The load brake of a winch sits on the end of its worm shaft, and this part turns the brake with the shaft. When a load is lowered, a cam plate lags behind your part; two 8 mm balls between them climb the plate's ramps and push it 2 mm away.

Measure from the outer face of the shaft's ball bearing. The bearing's inner ring is 31 mm across and must take the brake's thrust from you. The shaft is 19.99 mm, with a 6 x 6 x 16 key centred at 28.5 that stands 2.5 mm out. The ball centres lie at 58, opposite each other at 26 mm radius, and each ball needs a level path over 42 degrees. The cam plate's face is at 59 with the brake off.

Round you is a housing with a 43 mm bore up to 41, then 77 mm. Four 10 mm screw heads at 32.5 mm radius stand up to 47.

Torque is 16 N m, thrust 4.2 kN. The worm's oil reaches you through the open bearing. One per winch, 1,000 a year.

Two balls carry 4.2 kN, 2.1 kN each, on small contact areas, so the tracks must be hard. I use 16MnCr5, case hardened 0.8 mm deep, with the bore ground to 20 mm afterwards.

The shape is a long neck with a disc on its end, turned in one piece. The neck is 31 mm in diameter, matching the inner ring, and hands the thrust straight to it. It passes the 43 mm bore with 6 mm all round. The disc is 75 mm across, 1 mm clear of the housing, and 8 mm thick from 49 to 57, so its back stays 2 mm off the screw heads.

The tracks are milled with a round bottom of the ball's own radius. With the ball centres 1 mm above the face they are 3 mm deep, which leaves 5 mm of disc below. They are level, as the ramps are in the other plate.

A keyway broached right through takes the 16 N m and leaves 2.3 mm of neck at its corners.

CAD program (FreeCAD, mm):

```python
"""Brake hub."""

import FreeCAD as App
import Part
from FreeCAD import Vector


GEAR_KEY = (6, 6, 16, 3.5)
JOURNAL_D = 20
PLATE_D = 75
PLATE_T = 8
HUB_LENGTH = 57
HUB_NECK_D = 31
BALL_D = 8
BALL_R = 26
BALL_RISE = 1
RAMP_ARC = 42
HUB_TRACKS = (90, 270)  # the angle at which each track starts; it runs clockwise

ORIGIN = Vector(0, 0, 0)
Z_AXIS = Vector(0, 0, 1)


def keyway_top(key, shaft_d):
    return shaft_d / 2 + key[1] - key[3] + 0.3


def ball_track(face):
    """A round-ended groove cutter, from +X counterclockwise, for the face at that height."""
    center = Vector(BALL_R, 0, face + BALL_RISE)
    along = Vector(0, 1, 0)
    profile = Part.Face(Part.Wire(Part.makeCircle(BALL_D / 2, center, along)))
    groove = profile.revolve(ORIGIN, Z_AXIS, RAMP_ARC)
    end = Part.makeSphere(BALL_D / 2, center, along, 0, 90, 360)
    return groove.multiFuse(
        [end.rotated(center, Z_AXIS, 180), end.rotated(ORIGIN, Z_AXIS, RAMP_ARC)]
    )


neck = Part.makeCylinder(HUB_NECK_D / 2, HUB_LENGTH)
plate = Part.makeCylinder(PLATE_D / 2, PLATE_T, Vector(0, 0, HUB_LENGTH - PLATE_T))
hub = neck.fuse(plate).removeSplitter()
hub = hub.cut(Part.makeCylinder(JOURNAL_D / 2, HUB_LENGTH))

# Through keyway toward +X
hub = hub.cut(
    Part.makeBox(
        keyway_top(GEAR_KEY, JOURNAL_D), GEAR_KEY[0], 400, Vector(0, -GEAR_KEY[0] / 2, -200)
    )
)

track = ball_track(HUB_LENGTH)
for start in HUB_TRACKS:
    hub = hub.cut(track.rotated(ORIGIN, Z_AXIS, start - RAMP_ARC))

result = hub.removeSplitter()
Part.show(result)
```
